An ultrasonic emitter is a sealed steel box that hangs in a washing bath. Its front is a U-shaped channel that radiates the sound. This part has to close everything else. Datum: the middle of the box's length, and its rear plane.

- The channel is 900 mm long, 196 mm wide and 73 mm deep inside, with inside bend radii of 2 mm. It is open at the rear and at both ends.
- Transducers inside reach to 8.4 mm from the rear plane.
- Two turned fixings are welded in on the centre line, at -400 and +250 mm. Each has a spigot 20 mm across and 2 mm long, and a flange outside. They carry the box, 23 kg.
- Outside pressure is up to 10.4 kPa; hot alkaline detergent, 70 °C, with cavitation nearby.
- The box must be watertight for life.
- 72 a year.

A box with a channel for its front lacks a back and two ends. One folded sheet gives all three, so the only seams, apart from the fixings', are those against the channel, and each lies on an outer edge where a torch reaches it.

The sheet is 316L, 2 mm, laser cut and folded at both ends. It is 195.6 mm wide and 73 mm high, so it fills the channel and ends flush with its rims. At the full 196 mm it would have no play between the channel's sides, and a fold bulges a little at its ends, so it could jam. The width leaves 0.2 mm a side, which the weld closes. The ends' free corners are rounded to 2 mm to fit the channel's bends.

Under 10.4 kPa the back spans 196 mm between its welded edges and sees about 50 MPa. The air inside presses harder: sealed in at 20 °C, it stands 101 x 50 / 293 = 17 kPa above the room's at 70 °C, and with the bath drained while the box is hot, nothing outside balances it. The back then sees about 83 MPa, half of the 170 MPa at which 316L begins to yield, so 2 mm is enough. The back leaves 6.4 mm to the transducers.

Two holes of 20.4 mm take the fixings' spigots with 0.2 mm all round. They locate the fixings for welding, and their 2 mm length ends flush inside.

The part in CadQuery (millimetres):

```python
"""Emitter back."""

import cadquery as cq

SPIGOT_PLAY = 0.4
WALL_EMITTER_L = 900
EMITTER_W = 200
EMITTER_H = 75
EMITTER_SHEET = 2
BACK_PLAY = 0.4  # between the channel's sides, for the bulge at the folds' ends
STUB_X = -400
STUD_X = 250
STUB_SPIGOT = 20


def channel(wide, high, deep, sheet):
    """Folded sheet: a U that stands on its web, and each inside radius is one thickness."""
    inside = (
        cq.Workplane("XY", origin=(0, 0, sheet))
        .box(wide - 2 * sheet, deep + 2 * sheet, high, centered=(True, True, False))
        .edges("|Y and <Z")
        .fillet(sheet)
    )
    return (
        cq.Workplane("XY")
        .box(wide, deep, high, centered=(True, True, False))
        .edges("|Y and <Z")
        .fillet(2 * sheet)
        .cut(inside)
    )


def emitter_back(length):
    """Back and both ends; it fits inside the face's channel."""
    return (
        channel(length, EMITTER_H - EMITTER_SHEET, EMITTER_W - 2 * EMITTER_SHEET - BACK_PLAY, EMITTER_SHEET)
        .edges("|X and >Z")
        .fillet(EMITTER_SHEET)
    )


holes = (
    cq.Workplane("XY")
    .pushPoints([(STUB_X, 0), (STUD_X, 0)])
    .circle((STUB_SPIGOT + SPIGOT_PLAY) / 2)
    .extrude(EMITTER_SHEET)
)

result = emitter_back(WALL_EMITTER_L).cut(holes)
```
